- Carries the resistance ribbon of a flat 200 W heater, 400 mm long, inside an earthed metal sheath.
- Ribbon: 5.6 m, up to 2.4 mm wide and 0.1 mm thick, wound double round the part: its middle is hooked round the first tooth at the end away from the terminals, and its two halves take alternate notches from there to the terminals.
- Datum: centre of the heater. Four studs pass through at ±112 mm along and ±32.5 mm across; their feet are 7.5 mm wide. The ribbon runs straight across one face, where its centre keeps 16 mm from a stud's centre; on the other face it slants to its next notch, and may pass closer, but keeps at least 4 mm of creepage to earthed metal.
- Terminals at 188 mm along, ±12 mm across. Each has a round-ended tab 8 mm wide, reaching 16 mm outward between its end centres.
- Insulating plates, 95 mm wide, cover both faces. The ribbon must stay at least 6 mm inside their edges.
- The ends need denser heating than the middle.
- 350 °C at the ribbon.
- 7,500 a year.

At 350 °C and mains voltage, mica sheet is the natural choice: it insulates, stays flat and cuts cleanly. With 70 notches a piece and 7,500 pieces a year, a steel-rule die cuts the whole outline in one stroke.

The sheet is 84 mm wide and 1 mm thick. Notches 2 mm deep put the ribbon 40 mm from the centreline, 7.4 mm inside the cover plates' edges. They are 3 mm wide for a 2.4 mm ribbon, and hold every turn apart from the next.

Each turn uses about 2 × 80 mm, so 5.6 m needs 35 turns. Between the studs they stand 12 mm apart, beyond them 6 mm, which doubles the heat at the ends. The rows stop at 96 mm and start again at 128 mm, 16 mm either side of a stud. On the face where the ribbon slants, each strand moves on by two notches. From 84 to 128 mm it passes 10.4 mm from a stud's centre, which leaves 10.4 - 1.2 - 4.5 = 4.7 mm between its edge and the stud hole. That is above the 4 mm of creepage that basic insulation needs at 250 V, even in a dirty place.

Slots 8.4 mm wide hold the terminal tabs within the former's thickness. Stud holes are 9 mm.

The part in FreeCAD (millimetres):

```python
"""Mica former."""

import math
import FreeCAD as App
import Part
from FreeCAD import Vector

HEATER_L = 400
FORMER_W = 84
FORMER_T = 1
FORMER_NOTCH = (3, 2)
LAYER_R = 2
RIBBON_PITCH, RIBBON_CLEAR = 6, 16  # pitch at the ends, which need more heat, and twice that between the studs; distance of the nearest notches from a stud, along the part
STUD_ALONG = 112
STUD_ACROSS = 32.5
STUD_HOLE = 9
LEAD_AT = 188
POLE_PITCH = 24
TAG_W = 8
TAG_L = 16


def grid(width, height, centre=(0, 0)):
    """The four corners of a rectangle."""
    return [(centre[0] + a * width / 2, centre[1] + b * height / 2) for b in (-1, 1) for a in (-1, 1)]


HEATER_HOLES, POLES = grid(2 * STUD_ALONG, 2 * STUD_ACROSS), [(LEAD_AT, s * POLE_PITCH / 2) for s in (-1, 1)]
TURNS = sorted({s * x for s in (-1, 1) for x in (*range(0, STUD_ALONG - RIBBON_CLEAR + 1, 2 * RIBBON_PITCH), *range(STUD_ALONG + RIBBON_CLEAR, LEAD_AT - TAG_W, RIBBON_PITCH))})


def heater_layer(width, thickness):
    """A plate with round corners and holes for the studs."""
    layer = Part.makeBox(HEATER_L, width, thickness, Vector(-HEATER_L / 2, -width / 2, 0))
    corners = [e for e in layer.Edges if e.BoundBox.ZLength > thickness / 2]
    layer = layer.makeFillet(LAYER_R, corners)
    return layer.cut([Part.makeCylinder(STUD_HOLE / 2, thickness, Vector(x, y, 0)) for x, y in HEATER_HOLES])


def bed(x, y):
    """The bed of a terminal tab, from its pole outwards."""
    r = (TAG_W + 0.4) / 2
    low, high = sorted((y, y + math.copysign(TAG_L, y)))
    outline = [
        Part.Arc(Vector(x + r, high, 0), Vector(x, high + r, 0), Vector(x - r, high, 0)),
        Part.LineSegment(Vector(x - r, high, 0), Vector(x - r, low, 0)),
        Part.Arc(Vector(x - r, low, 0), Vector(x, low - r, 0), Vector(x + r, low, 0)),
        Part.LineSegment(Vector(x + r, low, 0), Vector(x + r, high, 0)),
    ]
    return Part.Face(Part.Wire([c.toShape() for c in outline])).extrude(Vector(0, 0, FORMER_T))


part = heater_layer(FORMER_W, FORMER_T)
notches = [
    Part.makeBox(FORMER_NOTCH[0], 2 * FORMER_NOTCH[1], FORMER_T, Vector(x - FORMER_NOTCH[0] / 2, s * FORMER_W / 2 - FORMER_NOTCH[1], 0))
    for x in TURNS
    for s in (-1, 1)
]
part = part.cut(notches)
beds = [bed(x, y) for x, y in POLES]  # of the terminal tabs
part = part.cut(beds)

result = part
Part.show(result)
```
